This wall closes the back of a 1U server case and holds the ports, one flat-lying expansion card and the power supply. Millimetres; x from the case's middle, y back from the wall's inner face, z from the underside.
- Room: floor at z 1, lid at z 43, sides at x ±214 (±212.8 above z 28), case end at y 12.
- Mainboard ports: opening x -61.7 to 97.0, down to z 2.76 or lower, with 2.54 of bare wall at each end.
- Supply plate on the inner face: M3 screws from behind at x 102.5 and 207.5, z 12 and 32. Supplies are up to 100 wide, centred on x 155, with screw heads facing back.
- Card bracket: 0.86 thick, on the inner face, z 16.8 to 35.2. Its tab bears at x -197, with an M3 screw at y 5.1, z 35.2. Its tongue, 10.2 wide, ends at x -77.
- Screws M3: floor x ±68, ±183 and sides z 19.5, all at y 7.5; lid x -70, 106 at y 8.5.
- 3,000 a year, indoors; must earth its neighbours.

The wall is a channel of 1.0 galvanised steel, turret punched and folded. Its flanges point back and fill the 12 available, so every floor and lid screw finds a tapped collar behind the wall.

The port opening's lower edge would fall inside the lower bend, which ends at z 3. The opening therefore runs through both bends and leaves only the upper flange and part of the lower one. The supply's opening, 99 wide, does the same and goes 1 deeper, clear of the supply's screw heads.

The wall itself holds the card at both ends. A ledge folded back at x -197 carries its screw thread. A pressed bridge 4 wide, standing 2.2 inward, leaves 1.2 for the 0.86 tongue. A window of 102 x 14 between them serves the card's sockets.

The lower flange turns up into side tabs. It is parted under the ports and the supply, so until it is screwed in the wall hangs together by its top flange and must be stacked flat.

CAD program (CadQuery, mm):

```python
"""Rear wall."""

import cadquery as cq

WIDTH, DEPTH, HEIGHT = 430, 420, 44
T, R = 1, 1  # sheet and inside bend radius
SIDE, MID, RIM = WIDTH / 2, HEIGHT / 2, HEIGHT - T  # the lid lies on the rim
FIT = 0.2
TAB_Y = 2 * T + R
CLEAR = 3.4
COLLAR_H = 1.1  # tapped collars
FLOOR_SCREW_X = (-183, -68, 68, 183)
REAR_Y, REAR_X, REAR_TAB_X = 408, 211.5, SIDE - T - FIT
REAR_D, REAR_TAB_Z, REAR_SCREW_Y, REAR_SCREW_Z = DEPTH - REAR_Y, 24.5, 415.5, 19.5
REAR_NOTCH = (-197, -85, 416)  # in the top flange: from x, to x, from y
CUT_Y, OPENING_Y = T + R + 0.5, 3.5  # cuts run through a bend; the supply's opening through both, clear of its screws' heads
REAR_GAPS = [(-60, 60), (150, 155)]  # the lower flange is parted under the ports and under the supply
ATX_X = -193.7
PORT_X = (ATX_X + 131.98, ATX_X + 131.98 + 158.75)  # ATX port opening; its lower edge, 2.24 under the board, would lie in a bend, so it runs through both
BLANK_T = 0.86
BLANK_W = 18.42
CARD_X, CARD_Z = -197, 26  # CARD_X: face of the ledge that the bracket is screwed to
CARD_LOW = CARD_Z - BLANK_W / 2
CARD_SCREW_Y, CARD_SCREW_Z = REAR_Y + 5.08, CARD_LOW + BLANK_W
CARD_OPENING = (-191, -89, CARD_Z - 7, CARD_Z + 7)
LEDGE_Z, LEDGE_D = (19, 39), 11
LEDGE_WINDOW = (-REAR_X, CARD_X + CUT_Y, LEDGE_Z[0] - 2)  # from x, to x, from z; it runs up through the bend
BRIDGE_X, BRIDGE_L, BRIDGE_W, BRIDGE_H = -81, 18, 4, 2.2  # holds the tongue
WIDE_X = 155
SUPPLY_OPENING, ADAPTER_SCREWS = (105.5, 204.5), (105, 20)


def seat(x, y, z, out):
    """Where a screw's head bears, and the way that it faces."""
    return cq.Plane(origin=(x, y - REAR_Y, z), normal=out)


def grid(x, y, pitch):
    return [(x + i * pitch[0] / 2, y + j * pitch[1] / 2) for i in (-1, 1) for j in (-1, 1)]


def both_sides(y, z, x):
    return [seat(s * x, y, z, (s, 0, 0)) for s in (-1, 1)]


def from_below(y, xs=FLOOR_SCREW_X):
    return [seat(x, y, 0, DOWN) for x in xs]


UP = (0, 0, 1)
DOWN = (0, 0, -1)
BACK = (0, 1, 0)
LEFT = (-1, 0, 0)
LID_TOP_SEATS = [seat(x, DEPTH - 3.5, HEIGHT, UP) for x in (-70, 106)]
REAR_THREADS = from_below(REAR_SCREW_Y) + both_sides(REAR_SCREW_Y, REAR_SCREW_Z, REAR_TAB_X + T)
ADAPTER_SEATS = [seat(x, REAR_Y + T, z, BACK) for x, z in grid(WIDE_X, MID, ADAPTER_SCREWS)]
CARD_SEAT = seat(CARD_X - BLANK_T, CARD_SCREW_Y, CARD_SCREW_Z, LEFT)


def block(x0, x1, y0, y1, z0, z1):
    """A box between limits."""
    return cq.Workplane().box(x1 - x0, y1 - y0, z1 - z0, centered=False).translate((x0, y0, z0))


def folded(outer, inner, bends):
    """Sheet between two blocks that are rounded at the bends."""
    return outer.edges(bends).fillet(R + T).cut(inner.edges(bends).fillet(R))


def holes(body, seats, d, depth=4):
    """Holes under the seats."""
    for s in seats:
        body = body.cut(cq.Workplane(s).circle(d / 2).extrude(-depth))
    return body


def collars(body, seats, under, d=3):
    """Tapped collars on the far side of a sheet that begins so far under the seats."""
    for s in seats:
        body = body.union(cq.Workplane(s).workplane(offset=-under - T).circle((d + T) / 2).extrude(-COLLAR_H))
    return holes(body, seats, d, under + T + COLLAR_H)


# cross wall; its flanges point to the rear
wall = folded(
    block(-REAR_X, REAR_X, 0, REAR_D, T, RIM),
    block(-REAR_X, REAR_X, T, REAR_D, 2 * T, RIM - T),
    "|X and <Y",
)
# side tabs
wall = wall.union(folded(
    block(-REAR_TAB_X, REAR_TAB_X, TAB_Y, REAR_D, T, REAR_TAB_Z),
    block(T - REAR_TAB_X, REAR_TAB_X - T, TAB_Y, REAR_D, 2 * T, REAR_TAB_Z),
    "|Y and <Z",
))

# openings
for opening in [
    block(*PORT_X, 0, CUT_Y, 0, RIM),
    block(*SUPPLY_OPENING, 0, OPENING_Y, 0, RIM),
    *[block(*gap, 0, REAR_D, 0, MID) for gap in REAR_GAPS],
    block(*CARD_OPENING[:2], 0, T, *CARD_OPENING[2:]),
    block(*LEDGE_WINDOW[:2], 0, CUT_Y, LEDGE_WINDOW[2], RIM),
    block(*REAR_NOTCH[:2], REAR_NOTCH[2] - REAR_Y, REAR_D, MID, RIM),
]:
    wall = wall.cut(opening)

# ledge for the card's bracket
wall = wall.union(folded(
    block(CARD_X, LEDGE_WINDOW[1], 0, LEDGE_D, *LEDGE_Z),
    block(CARD_X + T, LEDGE_WINDOW[1], T, LEDGE_D, *LEDGE_Z),
    "|Z and <X and <Y",
))

# bridge, pressed out of the sheet
bridge = (
    cq.Workplane("YZ", origin=(BRIDGE_X, 0, CARD_Z))
    .polyline([
        (0, -BRIDGE_L / 2),
        (0, BRIDGE_L / 2),
        (-BRIDGE_H, BRIDGE_L / 2 - BRIDGE_H),
        (-BRIDGE_H, BRIDGE_H - BRIDGE_L / 2),
    ])
    .close()
    .extrude(BRIDGE_W / 2, both=True)
)
wall = wall.union(bridge).cut(bridge.translate((0, T, 0)))

# screws
wall = holes(wall, ADAPTER_SEATS, CLEAR)
wall = collars(wall, REAR_THREADS + LID_TOP_SEATS, T)
wall = collars(wall, [CARD_SEAT], BLANK_T)

result = wall
```
